Design the outer half of a gearmotor housing that closes over the gears and seats against a robot car's bracket. From the axle at the seam, x toward the motor and z outward, the bracket is 2 mm thick with its near face at z = 9.4 mm. It has a 4.2 mm hole at x = 11.25 and 3.3 mm holes at x = 20, y = ±8.75. The 5.4 mm output shaft passes through with its thrust collar at z = 7.8, and a 2 mm gear pin at x = 11.25 ends at z = 9.6. The inner half offers 1.5 mm dowels, 2 mm high, at x = −8.2, y = ±8.2, and pilot holes 7.5 mm deep at x = 22.9, y = ±5.4 for 2.2 x 13 tapping screws with 4.2 mm heads. Half of a motor, 20 mm round with flats 15 mm apart, lies in it from x = 25.8, and its 6 mm nose stands 1.6 mm out toward the axle. A 1 mm plastic strap over the motor's rear end holds it in and snaps onto both halves: its legs' inner faces lie at z = ±8.7, and each leg has a window 5 mm wide from x = 31.9 to 36.7. The shaft can press on its bearing with 86 N when someone leans on the car. Yearly need: 8,000.

The pin ends 0.2 mm beyond the cover's outer face, so its seat needs more depth than the floor has. A 4 mm boss, 1.9 mm high, stands on that face and holds the end of the seat. The same boss enters the bracket's 4.2 mm hole and locates the gearmotor.

The floor can only run from z = 7.9, just clear of the collar, to the bracket at 9.4. The shaft's bore is therefore 1.5 mm long, and 86 N puts 86/(5.4 × 1.5) = 10.6 MPa on it. ABS stands that as an occasional load.

The screw heads sit 3 mm deep, at z = 6.4, which keeps them off the bracket and ends the 13 mm screws 0.9 mm short of the pilots' bottoms. The dowel holes are 1.65 mm wide and 3 mm deep, so the seam closes before the dowels bottom. All of it draws along z, so the moulding needs no slides.

The part in CadQuery (millimetres):

```python
"""Gearbox cover."""

import math
import cadquery as cq

M3_HOLE = 3.3
BOX_FRONT, BOX_REAR, BOX_HALF, BOX_FACE, BOX_R = -11.25, 25.8, 11.25, 9.4, 4.5
BOX_WALL, BOX_FLOOR = 1.3, 7.9
CRADLE_END, CRADLE_FLAT = 37.8, 8.7
LUG_X, LUG_L, LUG_W, LUG_H = 32.2, 3, 4.4, 0.8
MOUNT_X, MOUNT_Y = 20, 8.75
BOX_SCREW_X, BOX_SCREW_Y, BOX_SCREW_Z = 22.9, 5.4, 6.4
DOWEL_XY, DOWEL_D = 8.2, 1.5
SHAFT_D = 5.4
PIN_L = 18
PIN_Z = -8.4
RUN = 0.1
MODULE = 0.5
PINION = 9
SECOND = 36
PIN_X = MODULE * (PINION + SECOND) / 2
MOTOR_D = 20
MOTOR_FLAT = 15
NOSE_D = 6
NOSE_L = 1.6
DRAFT = 1
SIDES = (-1, 1)


def span(x0, x1, y0, y1):
    return cq.Workplane("XY").center((x0 + x1) / 2, (y0 + y1) / 2).rect(abs(x1 - x0), abs(y1 - y0))


def turned(*points):
    """A body of revolution about z from its (radius, z) corners."""
    return cq.Workplane("XZ").polyline(points).close().revolve(360, (0, 0), (0, 1))


def post(diameter, z0, z1, draft=0.0):
    """A round post of that diameter at z0, which narrows toward z1 by the draft."""
    end = diameter / 2 - abs(z1 - z0) * math.tan(math.radians(draft))
    return turned((0, z0), (diameter / 2, z0), (end, z1), (0, z1))


def flatted(diameter, across, x0, x1):
    """A round bar along the motor with two flats, from x0 to x1."""
    plane = cq.Workplane("YZ", origin=(x0, 0, 0))
    flats = plane.rect(2 * diameter, across).extrude(x1 - x0)
    return cq.Workplane("YZ", origin=(x0, 0, 0)).circle(diameter / 2).extrude(x1 - x0).intersect(flats)


def box_outline(wall=0.0, rear=BOX_REAR):
    front, half, r = BOX_FRONT + wall, BOX_HALF - wall, BOX_R - wall
    k = r * (1 - math.sqrt(0.5))
    return (
        cq.Workplane("XY")
        .moveTo(rear, -half)
        .lineTo(rear, half)
        .lineTo(front + r, half)
        .threePointArc((front + k, half - k), (front, half - r))
        .lineTo(front, r - half)
        .threePointArc((front + k, k - half), (front + r, -half))
        .close()
    )


def motor_room():
    """The bed of the can and of its nose in a shell that lies above z = 0."""
    can = flatted(MOTOR_D + RUN, MOTOR_FLAT + RUN, BOX_REAR - 1, CRADLE_END + 1)
    can = can.intersect(span(BOX_REAR - 0.15, CRADLE_END + 2, -15, 15).extrude(BOX_FACE, taper=DRAFT))
    nose = cq.Workplane("YZ", origin=(BOX_REAR - NOSE_L - 0.1, 0, 0)).circle((NOSE_D + RUN) / 2).extrude(3)
    return can.union(nose)


def gearbox_shell(screw_boss):
    """What base and cover share, from the seam at z = 0 upward."""
    shell = (
        box_outline()
        .extrude(BOX_FACE, taper=DRAFT)
        .faces(">Z")
        .edges()
        .filter(lambda e: e.Center().x < BOX_REAR - 1)
        .fillet(0.6)
    )
    cradle = flatted(2 * BOX_HALF - 0.1, 2 * CRADLE_FLAT, BOX_REAR - 1.5, CRADLE_END)
    cradle = cradle.intersect(span(0, CRADLE_END, -15, 15).extrude(BOX_FACE, taper=DRAFT))
    # the strap's lug, with its ramp
    lug = (
        cq.Workplane("XZ")
        .polyline([
            (LUG_X, CRADLE_FLAT),
            (LUG_X + LUG_L, CRADLE_FLAT),
            (LUG_X + 1.2, CRADLE_FLAT + LUG_H),
            (LUG_X, CRADLE_FLAT + LUG_H),
        ])
        .close()
        .extrude(LUG_W / 2, both=True)
    )
    shell = shell.union(cradle).union(lug)

    cavity = box_outline(BOX_WALL, BOX_REAR - 1.5).extrude(BOX_FLOOR, taper=DRAFT)
    for x, y, diameter in ((MOUNT_X, MOUNT_Y, 5.4), (BOX_SCREW_X, BOX_SCREW_Y, screw_boss), (-DOWEL_XY, DOWEL_XY, 3.6)):
        for s in SIDES:
            cavity = cavity.cut(post(diameter, 0, BOX_FLOOR, -DRAFT).translate((x, s * y, 0)))
    for s in SIDES:
        cavity = cavity.cut(
            span(MOUNT_X + 0.5, BOX_REAR, s * (BOX_SCREW_Y + 0.5), s * BOX_HALF).extrude(BOX_FLOOR, taper=-DRAFT)
        )
        cavity = cavity.cut(
            span(BOX_SCREW_X, BOX_REAR, s * (BOX_SCREW_Y - 1.5), s * BOX_HALF).extrude(BOX_FLOOR, taper=-DRAFT)
        )
    shell = shell.cut(cavity).cut(motor_room())

    for s in SIDES:
        shell = shell.cut(post(M3_HOLE, 0, BOX_FACE, 0.5).translate((MOUNT_X, s * MOUNT_Y, 0)))
    return shell


# locating boss, which also seats the gear pin
boss = turned((0, BOX_FACE), (2, BOX_FACE), (1.95, BOX_FACE + 1.5), (1.6, BOX_FACE + 1.9), (0, BOX_FACE + 1.9))
pin_seat = turned(
    (0, BOX_FLOOR),
    (1.3, BOX_FLOOR),
    (1.02, BOX_FLOOR + 0.3),
    (1.02, PIN_Z + PIN_L + 0.2),
    (0, PIN_Z + PIN_L + 0.2),
)
cover = (
    gearbox_shell(6)
    .union(boss.translate((PIN_X, 0, 0)))
    .cut(pin_seat.translate((PIN_X, 0, 0)))
    .cut(post(SHAFT_D + RUN, BOX_FLOOR, BOX_FACE))
)
for s in SIDES:
    screw = (BOX_SCREW_X, s * BOX_SCREW_Y, 0)
    cover = cover.cut(post(2.5, 0, BOX_SCREW_Z, 0.5).translate(screw))
    cover = cover.cut(post(4.4, BOX_FACE, BOX_SCREW_Z, DRAFT).translate(screw))
    cover = cover.cut(post(DOWEL_D + 0.15, 0, 3, DRAFT).translate((-DOWEL_XY, s * DOWEL_XY, 0)))

result = cover
```
